A transformer's screw terminals need a conductor between winding lead and installer's wire. It carries 16.7 A, briefly 25 A. Datum: screw axis and housing seat, heights positive upward.

- An M3 screw stands on the conductor at +0.2 mm and presses with about 830 N. It draws up a cage, 3.5 mm wide inside, that clamps the wire against the conductor's underside. The lowered cage reaches −6.45 mm, and its guard hangs 3.3 mm in front of the axis.
- The lead comes from below: one 2.5 mm wire, or a 0.67 mm wire doubled. It must hold still for soldering, which is done in the open.
- The housing then comes down over everything. At −2.8 mm its rear groove steps from 5.2 to 3.7 mm in width, with its back 5.7 mm behind the axis. A window on the right spans −6.2 to −4.4 mm, out to 3.15 mm from centre.

All seven should be identical, so 140,000 a year.

At 140,000 a year a progressive die pays, so the bar is stamped from 1.5 mm copper ETP and tinned for soldering. It forms a C: a blade under the screw, a leg down behind the cage and a tail that returns below it to meet the lead. Both bends go the same way.

The blade is 3.2 mm wide, to pass through the 3.5 mm cage. It carries 16.7 / (3.2 × 1.5) = 3.5 A/mm². Screw and wire press on its opposite faces, so the clamp force doesn't have to travel through the bends.

The leg widens to 5 mm. Its shoulders at −2.8 mm stop the housing on its way down, and a 0.55 mm barb in the window stops it from lifting off.

The tail ends in a stepped fork, so one bar suits both leads. The first taper runs from 2.9 to 2.4 mm and wedges the 2.5 mm wire. The second, from 1.4 to 1.2 mm, wedges the doubled thin wire, which is 1.34 mm across.

CAD program (build123d, mm):

```python
"""Terminal bar."""

from build123d import *

STACK = 65
FACE = STACK / 2
LEDGE_Y = FACE + 5.7
SCREW_Y = FACE + 12.5
BACK = SCREW_Y - LEDGE_Y - 0.15
BAR_T, BAR_R, BAR_W, BLADE_W, BAR_BARB = 1.5, 1.2, 5, 3.2, 0.55
BAR_TOP, BAR_BACK, BAR_SHOULDER, BAR_CATCH, BARB_L = 0.2, 5.6, -2.8, -6, 1.4
BLADE_TIP, TAIL_TIP, TAIL_Z = -2.7, -2, -9.2
FORK_R = 0.6
THIN_SEAT = 1.9
PRONG = [(1.45, TAIL_TIP), (1.2, 0.3), (0.7, 1.1), (FORK_R, THIN_SEAT)]  # inner edge of the fork


def bent(points, thickness, radius):
    """Section of a bent strip, from the corners of its middle line."""
    with BuildSketch() as section:
        with BuildLine():
            FilletPolyline(*points, radius=radius + thickness / 2)
        trace(line_width=thickness)
    return section.sketch


def bar_line():
    top, back, tail = BAR_TOP - BAR_T / 2, BAR_BACK - BAR_T / 2, TAIL_Z + BAR_T / 2
    return [(TAIL_TIP, tail), (back, tail), (back, top), (BLADE_TIP, top)]


section = bent(bar_line(), BAR_T, BAR_R)
right = [(BAR_W / 2, TAIL_Z), (BAR_W / 2, BAR_SHOULDER), (BLADE_W / 2, BAR_SHOULDER), (BLADE_W / 2, BAR_TOP)]
with BuildPart() as bar:
    with BuildSketch(Plane.YZ):
        add(section)
    extrude(amount=BAR_W, both=True)
    with BuildSketch(Plane.XZ):
        Polygon(*right, *[(-x, z) for x, z in right[::-1]], align=None)
        Polygon((BAR_W / 2, BAR_CATCH), (BAR_W / 2 + BAR_BARB, BAR_CATCH), (BAR_W / 2, BAR_CATCH + BARB_L), align=None)
    extrude(amount=BACK, both=True, mode=Mode.INTERSECT)
    with BuildSketch(Plane.XY.offset(TAIL_Z)):  # stepped fork: the thick wire wedges in its first taper, a doubled thin one in its second
        Polygon(*PRONG, *[(-x, y) for x, y in PRONG[::-1]], align=None)
        with Locations((0, THIN_SEAT)):
            Circle(FORK_R)
    extrude(amount=BAR_T, mode=Mode.SUBTRACT)

result = bar.part
```
